Behind the 22 magnets of an outside-rotor motor, this part closes their magnetic circuit and carries them round. From the end plate's face as datum, the plate's 37.65 mm spigot reaches 2.1 mm down inside it, and the magnets, 6 mm tall, 2.5 mm wide and of 1.2 T remanence, are glued in from 1.2 to 7.2 mm down, with their backs 18.77 mm from the axis. A fixed rim lies 10.1 mm down, with a 37 mm lip that rises to 9 mm down; the motor may be 45 mm across, runs at up to 2,180 rpm in dusty outdoor air, and 10,000 are made a year.

The part must be magnetic, so it is S355 steel, turned from tube with bore and outside in one chucking so that it runs true.

Flux sets the wall. A magnet gives at most 1.2 T × 15 mm² = 18 µWb, and half goes each way. Through a 1.2 mm wall over the magnet's 6 mm height that is 1.25 T. A 0.8 mm wall would see 1.9 T and saturate.

The bore is 37.6 mm, which leaves 0.03 mm of glue behind the magnets and 0.05 mm of interference on the spigot. Even if the spigot did not give, the hoop stress would be 0.05 / 37.6 × 210,000 = 280 MPa, below the steel's 355.

At 9.6 mm long it stops 0.5 mm above the fixed rim and overlaps the lip by 0.6 mm, which makes dust turn a corner. Chamfers of 0.3 mm in the bore lead the spigot in. A black coat keeps rust off.

The part in FreeCAD (millimetres):

```python
"""Rotor ring. The steel band behind the magnets; origin in its lower edge."""

import FreeCAD as App
import Part
from FreeCAD import Vector

MOTOR_D = 40
MOTOR_H = 17.8
BASE_H = 3.9
RUNNING_GAP = 0.5
CAP_H = 3.8
EDGE_BREAK = 0.1
LEAD_IN = 0.3
RING_Z = BASE_H + RUNNING_GAP
CAP_Z = MOTOR_H - CAP_H
RING_H = CAP_Z - RING_Z
RING_BORE = 37.6

rim, bore = MOTOR_D / 2, RING_BORE / 2
section = Part.Face(Part.makePolygon([
    Vector(bore + LEAD_IN, 0, 0),
    Vector(rim - EDGE_BREAK, 0, 0),
    Vector(rim, 0, EDGE_BREAK),
    Vector(rim, 0, RING_H - EDGE_BREAK),
    Vector(rim - EDGE_BREAK, 0, RING_H),
    Vector(bore + LEAD_IN, 0, RING_H),
    Vector(bore, 0, RING_H - LEAD_IN),
    Vector(bore, 0, LEAD_IN),
    Vector(bore + LEAD_IN, 0, 0),
]))
ring = section.revolve(Vector(0, 0, 0), Vector(0, 0, 1), 360)

result = ring
Part.show(result)
```
